Two neighbouring AA cells in a toy's battery box are joined in series by this contact at one end of the bay. From the floor and end wall, midway between the cells: their axes are 7.3 mm to either side and 7.3 mm above the floor. One presents a plus pip, 5.5 mm across; the other's minus end is met by a 5.2 mm coil spring, soldered to the contact, that pushes with 7 N. Behind each cell the wall has a guide 8.8 mm wide and 0.5 mm deep, up to 8.0 mm above the floor, with lips that leave 6.6 mm open. Below each guide, the 1.2 mm floor has an opening of 4 x 1.1 mm. The bay is 10.3 mm deep, the current reaches 1.6 A, damp hands must not corrode it, and 400,000 are used a year.

Flat strip does the whole job: two tongues for the cells and a bar that joins them.

- The tongues are 8.6 mm wide for the 8.8 mm guides, and the strip is 0.4 mm thick for their 0.5 mm.
- They rise 10.2 mm, because the pip's upper edge is at 7.3 + 2.75 = 10.05 mm; the bay's rim is at 10.3 mm.
- The bar is the top 2 mm. It passes just over the guides, which end at 8.0 mm. Its 0.8 mm² of steel has about 2.4 mΩ between the cells, so 1.6 A costs 4 mV.
- A tail 3 mm wide under each tongue passes the floor and is bent over behind it, which holds the contact without another piece.
- The tongues' lower corners are rounded, to find the guides.

I blank it from DC01 steel, which is cheap, bends without cracking and takes solder. Nickel plating after blanking covers the cut edges too.

The part in CadQuery (millimetres):

```python
"""Bridge contact."""

import cadquery as cq

CELL_PITCH = 14.6
BAY_WALL = 1.2
STRIP = 0.4
CONTACT_W, CONTACT_H, CONTACT_BAR, TAIL, TAIL_BENT = 8.6, 10.2, 2, 3, 3.4       # a contact's tongue, a bridge's bar, and the tail that is bent over behind the floor

BRIDGE_TONGUES = (-CELL_PITCH / 2, CELL_PITCH / 2)
TAIL_BACK = BAY_WALL + 0.02
tongues = BRIDGE_TONGUES

root = STRIP
half, under = CONTACT_W / 2, CONTACT_H - CONTACT_BAR


def at_foot(edge, u):
    """Whether the edge stands on y = 0, that far to either side of a tongue's middle."""
    c = edge.Center()
    return abs(c.y) < 0.01 and any(abs(abs(c.x - x) - u) < 0.01 for x in tongues)


# Tongues side by side under a bar, each with the root of its tail; the floor of the box is y = 0
strip = (
    cq.Workplane("XY")
    .pushPoints([(x, CONTACT_H / 2) for x in tongues])
    .rect(CONTACT_W, CONTACT_H)
    .extrude(STRIP)
    .union(
        cq.Workplane("XY", origin=(0, under, 0))
        .box(CELL_PITCH + CONTACT_W, CONTACT_BAR, STRIP, centered=(True, False, False))
    )
    .union(
        cq.Workplane("XY")
        .pushPoints([(x, -root / 2) for x in tongues])
        .rect(TAIL, root)
        .extrude(STRIP)
    )
)
strip = strip.edges("|Z and >Y").fillet(1.5)
strip = strip.edges("|Z").filter(lambda e: abs(e.Center().y - under) < 0.01).fillet(0.2)
strip = strip.edges("|Z").filter(lambda e: at_foot(e, half)).fillet(0.8)
strip = strip.edges("|Z").filter(lambda e: at_foot(e, TAIL / 2)).fillet(0.3)

tail = (
    cq.Workplane("YZ")
    .polyline([
        (-root, 0),
        (-TAIL_BACK - STRIP, 0),
        (-TAIL_BACK - STRIP, TAIL_BENT),
        (-TAIL_BACK, TAIL_BENT),
        (-TAIL_BACK, STRIP),
        (-root, STRIP),
    ])
    .close()
    .extrude(TAIL / 2, both=True)
    .edges(cq.selectors.NearestToPointSelector((0, -TAIL_BACK, STRIP)))
    .fillet(STRIP)
    .edges(cq.selectors.NearestToPointSelector((0, -TAIL_BACK - STRIP, 0)))
    .fillet(2 * STRIP)
)
for x in tongues:
    strip = strip.union(tail.translate((x, 0, 0)))

result = strip
```
